A camera looks out of a pressure housing through a round glass. At depth the sea presses the glass onto its seal, but in air and during bench tests something else must hold it down. That is this part's job.

- The glass is 30 mm across and lies flush in the end of a 46 mm snout.
- The O-ring behind it must be squeezed by 0.35 mm, which takes about 150 N all round.
- Four M3 threads stand in the snout's end on a radius of 19 mm; the screw heads are 5.7 mm across.
- The view needs 20 mm at the glass and widens forwards by 40° from the axis.
- Sea water, rinsed after use.
- One for each drone, 60 a year.

A flat ring does it, turned from 6061 bar and hard anodised against the sea. Its outside is 46 mm, flush with the snout.

The hole is 22 mm at the glass, so the ring overlaps the glass by 4 mm all round and presses it near the O-ring. After 1 mm the hole opens at 45° to 26 mm, just outside the camera's view.

At 3 mm thick the ring stays flat under 150 N shared by four screws, and still keeps the rim ahead of the glass low. The 3.4 mm holes on the 19 mm radius leave 2.3 mm to the outer edge. Each screw head has a full flat seat between the flare and the outer 0.5 mm chamfer.

The glass side is faced plain, because any step there would load the glass at one point.

CAD program (build123d, mm):

```python
"""Window bezel."""

from build123d import *

CLEAR = {2.5: 2.9, 3: 3.4, 3.5: 4, 4: 4.5, 5: 5.5, 6: 6.6, 10: 10.5}
SNOUT_D = 46
BEZEL_T = 3
BEZEL_BOLT_R = 19


def turned(profile):
    """A solid of revolution about z from (radius, z) corners; a third number is the radius of the arc that ends there."""
    with BuildPart() as part:
        with BuildSketch(Plane.XZ):
            with BuildLine():
                for a, b in zip(profile, profile[1:] + profile[:1]):
                    if len(b) > 2:
                        RadiusArc(a[:2], b[:2], b[2])
                    else:
                        Line(a[:2], b)
            make_face()
        revolve(axis=Axis.Z)
    return part.part


WINDOW_BEZEL = [(11, 0), (SNOUT_D / 2, 0), (SNOUT_D / 2, BEZEL_T - 0.5), (SNOUT_D / 2 - 0.5, BEZEL_T), (13, BEZEL_T), (11, 1)]

with BuildPart() as part:
    add(turned(WINDOW_BEZEL))
    with PolarLocations(BEZEL_BOLT_R, 4):
        Hole(CLEAR[3] / 2)

result = part.part
```
